- Needed: 80,000 a year, four to a clamp.
- Job: one of two fixed rests against which a sprung jaw presses an upright burette.
- Datum: axis of the hole in the supporting arm, and the arm's face round it, 8.5 mm across.
- Hole: 4.4 mm, with a flat 1.7 mm from the axis on the side away from the tube; 6.95 mm deep, then a recess 5.6 mm wide and 1.6 mm deep, open at the far side.
- Tube: glass, 9 to 20 mm, square to the hole. Its centre line is 7.25 mm below the face.
- Open jaw: its tips stand 25.5 mm from the hole's axis, and a 20 mm tube has to pass between them and the seat.
- Load: 6.7 N from the tube, away from the jaw.
- The seat must not turn or come out. The arm is of a plastic that takes no glue.
- Drips of dilute acid and alkali; ethanol.

The tube's size varies but its centre must stay 7.25 mm below the face, so the seat is a V. At 100 degrees and 13.2 mm wide, a 20 mm tube touches 6.4 mm either side of the middle, still on the flanks. The lips stand 5 mm in front of the hole's axis, which leaves 20.5 mm to the open jaw.

Polypropylene stands the drips and can be hot-formed. The seat is injection moulded, parted at its shoulder, with one slide for lips and V. A 4.2 mm peg with a flat goes up through the arm and keeps the V facing the jaw. Its end is staked into a 5.5 mm head, 1.1 mm high, which stays below the recess's edge. The head takes 26 mm³ of plastic, so the peg is moulded plain and 9.1 mm long, 2.2 mm more than the program's staked one has below its head. The load bends the peg with 6.7 x 7.25 = 49 N mm, about 8 MPa even without help from the shoulder.

The half-round block is 14.5 mm high. A pocket from below, behind the V, thins its middle and leaves an outer wall of 1.1 to 1.6 mm. On either side of the pocket, above and below the V, the block is still about 5 mm thick; these lumps cool last and may sink a little.

CAD program (CadQuery, mm):

```python
"""V seat, with its peg staked.

The peg's axis is z. The origin is level with the tube's centre line, so the arm's face is at z = 7.25.
The tube, upright in use, lies along y here, on the -x side.
"""

from math import radians, sqrt, tan
import cadquery as cq

DRAFT = 1
PIN_DRAFT = 0.5
WALL = 2.2
DIMPLE_D, DIMPLE_Z = 5.6, 14.2
SEAT_R, SEAT_H, SEAT_LIP = 10.5, 14.5, -5
SEAT_V, SEAT_ANGLE = 6.6, 50  # half the V's width and half its angle: burettes of 9 to 20 mm lie on both flanks
SEAT_APEX = SEAT_LIP + SEAT_V / tan(radians(SEAT_ANGLE))
PEG_D = 4.2
PEG_FLAT = 1.6
HEAD_D, HEAD_H = DIMPLE_D - 0.1, 1.1
POCKET_X, POCKET_L, POCKET_WALL = 1.8, 7, 1.4


def peg(length):
    """A seat's peg with its flat."""
    r = PEG_D / 2
    y = sqrt(r**2 - PEG_FLAT**2)
    return (
        cq.Workplane("XY")
        .moveTo(PEG_FLAT, y)
        .threePointArc((-r, 0), (PEG_FLAT, -y))
        .close()
        .extrude(length, taper=PIN_DRAFT)
    )


def seat_front(reach):
    """The room in front of a seat, out to reach from its lips, with the V that takes the burette."""
    return (
        cq.Workplane("XZ")
        .polyline([
            (SEAT_LIP - reach, -SEAT_H / 2),
            (SEAT_LIP, -SEAT_H / 2),
            (SEAT_LIP, -SEAT_V),
            (SEAT_APEX, 0),
            (SEAT_LIP, SEAT_V),
            (SEAT_LIP, SEAT_H / 2),
            (SEAT_LIP - reach, SEAT_H / 2),
        ])
        .close()
        .extrude(SEAT_R + 1, both=True)
    )


def seat_pocket():
    """The pocket in the seat's underside, with its outer wall parallel to the seat's round back."""
    r = SEAT_R - POCKET_WALL
    x = SEAT_LIP + sqrt(r**2 - (POCKET_L / 2) ** 2)
    return (
        cq.Workplane("XY", origin=(0, 0, -SEAT_H / 2))
        .moveTo(POCKET_X, -POCKET_L / 2)
        .lineTo(x, -POCKET_L / 2)
        .threePointArc((SEAT_LIP + r, 0), (x, POCKET_L / 2))
        .lineTo(POCKET_X, POCKET_L / 2)
        .close()
        .extrude(SEAT_H - WALL, taper=DRAFT)
    )


def moulded_seat(peg_top):
    top = cq.Plane(origin=(SEAT_LIP, 0, SEAT_H / 2), xDir=(-1, 0, 0), normal=(0, 0, -1))
    return (
        cq.Workplane(top)
        .circle(SEAT_R)
        .extrude(SEAT_H, taper=DRAFT)
        .cut(seat_front(SEAT_R + 1))
        .cut(seat_pocket())
        .union(peg(peg_top - SEAT_H / 2).translate((0, 0, SEAT_H / 2)))
    )


# staked head
head = cq.Workplane("XY", origin=(0, 0, DIMPLE_Z)).circle(HEAD_D / 2).extrude(HEAD_H)

result = moulded_seat(DIMPLE_Z).union(head)
```
